Both ends of a gripper piston's stroke need a soft stop, in air that carries a little oil and grease. One and the same piece must serve in two places: on a 16 mm rod, lying in a recess 27 mm across and 1.2 mm deep, and over a cap's spigot, 1.2 mm high, that widens from 15.4 to 16.6 mm. It is pressed with up to 1,005 N against a flat face whose hole is 17.3 mm across at the edge, after stopping about 1.1 kg that travels at a mean 190 mm/s; with two pistons in each gripper, 3,200 are used a year.

A flat ring is enough for both places, so it is cut from nitrile sheet on a steel-rule die, hole and outline in one stroke. The tool is cheap, and nitrile stands oil and grease.

The 15.4 mm hole stretches 4% on the rod and snaps over the spigot's wider tip, so the disc stays put without glue. On the rod the stretch also swells the outside from 26 to about 26.4 mm, which leaves 0.3 mm all round in the recess to bulge into.

Sheet 2 mm thick stands 0.8 mm out of the recess, and the same above the spigot. The blow must be taken within that height, before metal touches. At rest the rubber carries 1,005 N on about 312 mm², or 3.2 MPa. How far it settles under that, and how long it lasts, must be tested.

The part in CadQuery (millimetres):

```python
"""Damping disc."""

import cadquery as cq

DAMPER_D = 26
DAMPER_BORE = 15.4
DAMPER_T = 2

disc = (
    cq.Workplane("XY")
    .circle(DAMPER_D / 2)
    .circle(DAMPER_BORE / 2)
    .extrude(DAMPER_T)
)

result = disc
```
